We need 12,000 hinge leaves a year, two for each door of an outdoor cabinet. The leaf joins the door to a fixed vertical pin, 5 mm in diameter, on which the door turns 188 degrees and slides 26 mm.

Take the pin's axis as datum, with the door shut. The door's side flange is 1.5 mm sheet. Its outer face lies 4.15 mm from the axis toward the cabinet, and is flat from 15 to 27 mm in front of the axis. It has two 2.7 mm holes, 20.5 mm in front and 12.7 mm apart vertically. The cabinet's wall is 7.65 mm from the axis. When the door is lowered, the leaf's lower end rests on a bend in the pin. When it is raised, a screw head 2.65 to 6.65 mm from the axis stops its upper end.

One leaf may have to carry the whole 46 N door. The tilting door adds 13 N sideways. It stands in the rain.

This is a strip with one end curled round the pin and the other flat on the door's flange. A progressive die pierces, curls and parts it from 1.5 mm S355, and zinc plating follows.

The bore is 5.3 mm, so the door turns and slides freely on the 5 mm pin. The flat runs off the curl as a tangent: 2.65 mm of bore radius and 1.5 mm of sheet put its back exactly on the flange, 4.15 mm from the axis. The curl covers 290 degrees. The gap that remains is about 1.2 mm, far too narrow for the pin to escape, and 3.5 mm stays free to the cabinet's wall.

The leaf is 25 mm high, which limits the door's tilt on the pin and leaves room for two rivets. With the whole door on one leaf, the couple puts 46 x 20.5 / 12.7 = 74 N on each rivet, small for a 2.5 mm rivet. The sideways force pulls the upper leaf away from the flange, so its flat bends at the rivets, where the holes leave 25 - 2 x 2.7 = 19.6 mm of width. The stress there is only 13 x 20.5 / (19.6 x 1.5² / 6) = 36 MPa, a tenth of the steel's yield strength.

The model, in build123d:

```python
"""Hinge leaf. The knuckle's axis is z."""

from build123d import *

UP = (0, 0, 1)
DOWN = (0, 0, -1)
RIGHT = (1, 0, 0)
BASED = (Align.CENTER, Align.CENTER, Align.MIN)
SIDES = (-1, 1)
CUT = Mode.SUBTRACT
SHEET, BEND_R = 1.5, 1.5
CORNER = SHEET + BEND_R
DOOR_Y = -121
PIN_D = 5
PIN_PLAY = 0.3
PIN_Y = -91
HINGE_HOLE = 2.7
LEAF_T, LEAF_H, LEAF_RIVET_PITCH, KNUCKLE_ARC = 1.5, 25, 12.7, 290
LEAF_RIVET_Y = DOOR_Y + 9.5


def facing(origin, way, x_dir=None):
    return Plane(origin=origin, z_dir=way, x_dir=x_dir or ((0, 1, 0) if way[0] else (1, 0, 0)))


def outline(points):
    """A flat face through (x, y) or (x, y, corner radius)."""
    points = [tuple(p) for p in points]
    if sum(a[0] * b[1] - a[1] * b[0] for a, b in zip(points, points[1:] + points[:1])) < 0:
        points.reverse()
    with BuildSketch() as face:
        Polygon(*[p[:2] for p in points], align=None)
        for x, y, radius in (p for p in points if len(p) > 2 and p[2]):
            fillet(face.vertices().sort_by_distance((x, y, 0))[0], radius)
    return face.sketch


def oblong(x0, x1, y0, y1, r=0):
    return outline([(x0, y0, r), (x1, y0, r), (x1, y1, r), (x0, y1, r)])


def along_z(face, z0, z1, mode=Mode.ADD, draft=0):
    """Extrudes a face drawn in (x, y); with draft it narrows from z0 to z1."""
    face, way = Pos(0, 0, z0) * face.face(), UP if z1 > z0 else DOWN
    prism = extrude(face if face.normal_at().dot(Vector(way)) > 0 else -face, amount=abs(z1 - z0), mode=Mode.PRIVATE).solid()
    if draft:
        prism = prism.draft(prism.faces().sort_by(Axis.Z)[1:-1], facing((0, 0, z0), way), draft)
    add(prism, mode=mode)


def block(x0, x1, y0, y1, z0, z1, mode=Mode.ADD, draft=0, r=0):
    along_z(oblong(x0, x1, y0, y1, r), z0, z1, mode, draft)


def rounds(places, way, d, length, mode=Mode.ADD, end_d=None):
    """Cylinders, or cones to end_d, from each place along a way."""
    with Locations(*[facing(p, way).location for p in places]):
        if end_d is None:
            Cylinder(d / 2, length, align=BASED, mode=mode)
        else:
            Cone(d / 2, end_d / 2, length, align=BASED, mode=mode)


bore = (PIN_D + PIN_PLAY) / 2
with BuildPart() as leaf:
    with BuildSketch(Plane.XZ):
        with Locations((bore + LEAF_T / 2, 0)):
            Rectangle(LEAF_T, LEAF_H)
    revolve(axis=Axis.Z, revolution_arc=KNUCKLE_ARC)
    block(bore, bore + LEAF_T, DOOR_Y + CORNER - PIN_Y, 0, -LEAF_H / 2, LEAF_H / 2)
    rounds([(bore, LEAF_RIVET_Y - PIN_Y, s * LEAF_RIVET_PITCH / 2) for s in SIDES], RIGHT, HINGE_HOLE, LEAF_T, CUT)

result = leaf.part
```
